Four joints in a bagging machine's jaw linkage need a pivot, 48 a year. In each, a steel block 40 mm thick with a 16 mm reamed bore lies between two links, each 10 mm thick. The links' outer faces are 62.5 mm apart, and they swing on plastic bushes of 16 mm bore at every bag, unlubricated, in film dust. Closing the jaws loads a joint with 3.9 kN, shared by both links. The axis is upright, and the pivot must go in from above and come out again for service.

Each link loads the pin with 1.96 kN, 6.25 mm outside the block's face. The pin is loose in the block, so with the block's push spread over its 40 mm the bending peaks at the middle, on a lever of 6.25 + 20 − 10 = 16.25 mm. On a 16 mm pin that makes 1,963 × 16.25 / 401 = 80 N/mm², which any steel carries, so wear decides the material and not strength. The bushes see 12 to 14 N/mm² and want a hard, smooth partner: 42CrMo4, turned, hardened, and ground where they run.

The diameter is 15.98 mm, which slips into the reamed bore by hand. A head 22 mm across and 6 mm thick rests on the upper link, so the pin can't fall through. Below, a groove of 12 mm diameter takes a standard DIN 6799 clip. Head and groove lie 63 mm apart, which leaves half a millimetre of play over the links' outer faces.

The upper link runs right up to the head, and in a plain corner the grinding wheel's rounded edge would leave a fillet for its bush to ride on. So a relief is turned into the shank under the head, 1 mm wide and 0.3 mm deep. That leaves the upper bush 9 mm to bear on, at 14 N/mm².

The groove is outside the lower link, where the pin carries no bending. The lower end is chamfered by 0.8 mm to find its way through three parts.

The model, in CadQuery:

```python
"""Link pin. Headed, with a groove for a DIN 6799 clip."""

import cadquery as cq

LINK_T = 10
PIN_D = 16
LEVER_T = 40


def turned(points):
    """A round piece about Z, from its half section as (radius, z)."""
    return cq.Workplane("XZ").polyline(points).close().revolve(360, (0, 0), (0, 1))


LINK_Z = LEVER_T / 2 + 1.25
PIN_HALF, PIN_PLAY, CLIP_D, CLIP_END = LINK_Z + LINK_T + 0.25, 0.02, 12, 4.5
RELIEF_W, RELIEF_DEEP = 1, 0.3  # under the head, for the grinding wheel

r, low, end = (PIN_D - PIN_PLAY) / 2, -PIN_HALF, -PIN_HALF - CLIP_END

result = turned([
    (0, end), (r - 0.8, end), (r, end + 0.8),
    (r, low - 1.35), (CLIP_D / 2, low - 1.35), (CLIP_D / 2, low), (r, low),
    (r, PIN_HALF - RELIEF_W), (r - RELIEF_DEEP, PIN_HALF - RELIEF_W), (r - RELIEF_DEEP, PIN_HALF),
    (11, PIN_HALF), (11, PIN_HALF + 5.5), (10.5, PIN_HALF + 6), (0, PIN_HALF + 6),
])
```
